A spectrophotometer has two lamps, and a mirror swings 20 degrees to pick one. This part carries the mirror on an upright motor shaft. Heights are from the motor's top face, distances from the shaft's axis.

- Mirror: glass, 25 mm across, 6 mm thick, 8 g. Its front must stand on the axis, with its centre 34.2 mm up.
- Shaft: 5 mm, ending at 10 mm, with two flats 3 mm apart from 4 mm up.
- A felt ring, 14 mm across and 5 mm high, lies on the motor. The holder should squeeze it to 4 mm, so that its drag keeps the mirror still.
- Two round posts, 10 mm across and 11.2 mm high, stop the swing. At either end, the post's centre lies 20 mm behind the axis and 15 mm beside the holder's centreline.
- Motor torque: 0.034 N m.
- Air near the lamps may reach 90 °C, with strong ultraviolet light.
- 1,200 a year.

The stops set the aim, so the path from stop to mirror should be one stiff piece. It is milled from 6061 aluminium, which neither 90 °C nor ultraviolet light harms, and black anodised.

The base is 20 mm wide, because a post 15 mm off the centreline with a 5 mm radius touches 10 mm out. It reaches 24 mm behind the axis, 4 mm past the posts' centres. The motor presses it there with 34 / 20 = 1.7 N.

In front, the base ends 7 mm from the axis and so covers the felt ring. That end also gives the M3 set screw 4.5 mm of thread to reach the shaft's flat. The base is 7 mm thick and stays just below the posts' tops.

The upright is 5 mm thick. Its face stands 6 mm behind the axis, the mirror's thickness, which puts the mirror's front on the axis. Inside corners of 6.5 mm radius admit a 12 mm cutter and end below the mirror's edge.

The part in FreeCAD (millimetres):

```python
"""Source holder. z = 0 is its underside, 4 mm above the motor's top face; x points forward from the shaft's axis."""

import FreeCAD as App
import Part
from FreeCAD import Vector

BEAM = 55
OPTIC_T = 6
SOURCE_Z = 20.8
SOURCE_W = 20
X = Vector(1, 0, 0)

top = BEAM - SOURCE_Z + 8
points = [(-24, 0), (7, 0), (7, 7), (-OPTIC_T, 7), (-OPTIC_T, top), (-OPTIC_T - 5, top), (-OPTIC_T - 5, 7), (-24, 7)]
side = Part.makePolygon([Vector(x, -SOURCE_W / 2, z) for x, z in points + points[:1]])
holder = Part.Face(side).extrude(Vector(0, SOURCE_W, 0))

# the two inner corners at the foot of the upright
corners = [Vector(-OPTIC_T, 0, 7), Vector(-OPTIC_T - 5, 0, 7)]
holder = holder.makeFillet(6.5, [e for e in holder.Edges if any(e.CenterOfMass.isEqual(c, 0.001) for c in corners)])

holder = holder.cut(Part.makeCylinder(5 / 2, 9))
holder = holder.cut(Part.makeCylinder(3 / 2, 7, Vector(0, 0, 3), X))

result = holder
Part.show(result)
```
